Two upright ears on a steel sole form the fork in which the lifting frame of a robot's arm hinges. All sizes count from the hinge axis: the sole's top lies 35 mm below, and the washers of the sole's screws begin 40 mm behind and 47 mm ahead. The sole ends only 1 mm outside the outer ear, and the robot's track runs 4 mm from that ear's outer face. A 16 mm steel pin runs through both ears, which stand 44 mm apart. A keeper plate on the ear's face stops the pin from turning or sliding out; its two M5 screws sit 14 mm below the axis and 11 mm to each side. Each ear takes up to 2.5 kN in its own plane, mostly fore and aft, outdoors. Build 160 a year, all to one pattern.

The ear is an 8 mm plate of S355, welded to the sole. The pin presses on it with 2,500 / (16 × 8) = 20 MPa. The same force 35 mm above the sole bends the 68 mm base with 88 Nm, or 14 MPa, so the plate is stiff rather than highly stressed.

The base reaches 34 mm each way, which leaves 6 mm to the nearest washer for the weld. From there the sides taper to a rounded top, with 13 mm of steel above the pin's hole.

The outer ear has no room for a weld along its outer face, so a 4 mm fillet runs along its inner face and round both ends. The inner run alone, 68 mm long and 2.8 mm in the throat, carries the 88 Nm at 41 MPa.

The laser cuts the profile. The 16 mm bore is finished after welding, in line through both ears, because welding would pull two finished holes out of line. Its chamfered mouths lead the pin in. The keeper's two M5 threads are in every ear, so one pattern serves all places.

CAD program (CadQuery, mm):

```python
"""Foot ear."""

import cadquery as cq

LEAD_IN = 0.5


def grid(xs, ys):
    return [(x, y) for x in xs for y in ys]


DECK_TOP = 385
FRAME_PIVOT = (245, 430)
PIVOT_D = 16
SOLE_T = 10
EAR_T = 8
KEEPER_BITE = 3
KEEPER_SCREWS = grid([9], (-11, 11))


def keeper_screws(pin):
    return [(pin / 2 - KEEPER_BITE + x, y) for x, y in KEEPER_SCREWS]


base = DECK_TOP + SOLE_T - FRAME_PIVOT[1]
ear = (
    cq.Workplane("XY")
    .polyline([(-34, base), (34, base), (16, 21), (-16, 21)])
    .close()
    .extrude(EAR_T)
    .edges("|Z")
    .edges(">Y")
    .fillet(20)
)

# A bore that locates something, chamfered at both ends.
ear = (
    ear.faces(">Z")
    .workplane(origin=(0, 0, 0))
    .hole(PIVOT_D)
    .edges(cq.selectors.RadiusNthSelector(0))
    .chamfer(LEAD_IN)
)

ear = (
    ear.faces(">Z")
    .workplane(origin=(0, 0, 0))
    .pushPoints([(y, -x) for x, y in keeper_screws(PIVOT_D)])
    .hole(5)
)

result = ear
```
